Closing a cistern's outlet is this part's whole job. It lies on a rounded plastic lip 62 mm across and about 1 mm wide, pressed down by only 5 N under 230 mm of water, and it must not leak. It moves with a stem whose groove is 31 mm across at the root and 3 mm high, between a 51 mm disc above and a 42 mm lip below. Users replace it by hand without tools, pulling it over that lip. Round it stands a cage of 79 mm bore, in which it rises and falls 200,000 times in water of 2 to 45 °C. Annual quantity: 200,000.

Five newtons round a 62 mm circle is 5 / 195 = 0.026 N/mm, so the face has to be soft and smooth. I use EPDM of about 50 Shore A, which suits water and takes the 40% stretch from a 30 mm bore over the 42 mm lip.

The disc is 77 mm across and 3 mm thick. That covers the seat with 7.5 mm to spare and clears the cage by 1 mm.

The bore is 1 mm smaller than the groove's root, so it grips the stem. A narrow bead round it stands 0.3 mm proud on each face; 3.6 mm of rubber fills a 3 mm groove and closes the leak path past the stem.

It is compression moulded, with the flash at the rim and bore, away from the sealing faces.

The part in CadQuery (millimetres):

```python
"""Seal."""

import cadquery as cq

SEAL_R = 38.5
SEAL_T = 3
SEAL_BORE_R = 15
SEAL_BEAD_R = 16.5
SEAL_SQUEEZE = 0.3

low, high = -SEAL_SQUEEZE, SEAL_T + SEAL_SQUEEZE

# Its bore grips the stem, and a narrow bead round it fills the groove
seal = (
    cq.Workplane("XZ")
    .polyline([
        (SEAL_BORE_R, low), (SEAL_BEAD_R, low), (SEAL_BEAD_R + 1, 0), (SEAL_R, 0),
        (SEAL_R, SEAL_T), (SEAL_BEAD_R + 1, SEAL_T), (SEAL_BEAD_R, high), (SEAL_BORE_R, high),
    ])
    .close()
    .revolve(360, (0, 0), (0, 1))
    .edges("%CIRCLE")
    .edges(cq.selectors.RadiusNthSelector(-1))
    .fillet(0.8)
)

result = seal
```
